Two of these run fore and aft in the frame of a spraying drone, 6,000 a year in all. Each spans two corner pieces whose shoulders are 250 mm apart. Their spigots, 25.7 mm wide, 55.7 mm high and 42 mm long, enter the beam's ends, where epoxy fills their 0.3 mm of play and bonds them, and are held by M6 screws from the outer side, 10 and 32 mm from each shoulder at mid-height. Covers above and below are held by 2.9 mm thread-forming screws, 52 mm either side of the middle. The M6 screws also hold a landing leg's bracket against the outer side and underside near each end, where a 3 g landing pushes up with about 420 N. At full thrust the arms bend the beam upward at its ends, with 183 N m at the worst place. It is hosed down and meets farm chemicals.

A straight part with the same section all along wants bought stock, so this is 6061-T6 box, sawn to 250 mm, drilled in a jig and anodised. The spigots call for an inside of 26 x 56 mm; a 2 mm wall makes the outside 30 x 60 mm. Standing on edge, that section carries 183 N m at about 36 MPa, counted at the small cover-screw holes in the top and bottom walls.

The 6.6 mm holes for the M6 screws sit at mid-height, where bending stress is least, and go through the outer wall only. The cover screws cut their own thread in 2.3 mm holes, so nothing has to be tapped.

CAD program (FreeCAD, mm):

```python
"""Long beam."""

import FreeCAD as App
import Part
from FreeCAD import Vector

CLEAR = {2.9: 3.4, 3: 3.4, 4: 4.5, 5: 5.5, 6: 6.6, 8: 8.4}  # clearance holes by screw
PILOT = 2.3  # for ST2.9 thread-forming screws
SIDES = (1, -1)
FRAME_Y = 160
BEAM_W, BEAM_H, BEAM_WALL, BEAM_R = 30, 60, 2, 2.5
SHOULDER = 35
SPIGOT_SCREWS = (10, 32)
RIM_SCREW_Y = 52


def bar(half_length, width, height, radius):
    """A bar along X, centred on the origin, with round long edges."""
    box = Part.makeBox(2 * half_length, width, height, Vector(-half_length, -width / 2, -height / 2))
    return box.makeFillet(radius, [e for e in box.Edges if e.BoundBox.XLength > half_length])


def peg(start, way, diameter, length):
    """A round hole from a point along a direction."""
    return Part.makeCylinder(diameter / 2, length, Vector(*start), way)


Y = Vector(0, 1, 0)
Z = Vector(0, 0, 1)


def beam_holes(half):
    return [s * (half - SHOULDER - d) for s in SIDES for d in SPIGOT_SCREWS]


half = FRAME_Y
pilots = (RIM_SCREW_Y, -RIM_SCREW_Y)

part = bar(half - SHOULDER, BEAM_W, BEAM_H, BEAM_R)
part = part.cut(bar(half, BEAM_W - 2 * BEAM_WALL, BEAM_H - 2 * BEAM_WALL, BEAM_R - BEAM_WALL))
for x in beam_holes(half):
    part = part.cut(peg((x, 0, 0), Y, CLEAR[6], BEAM_W))
for x in pilots:
    part = part.cut(peg((x, 0, BEAM_H / 2), -Z, PILOT, BEAM_H))

result = part.removeSplitter()
Part.show(result)
```
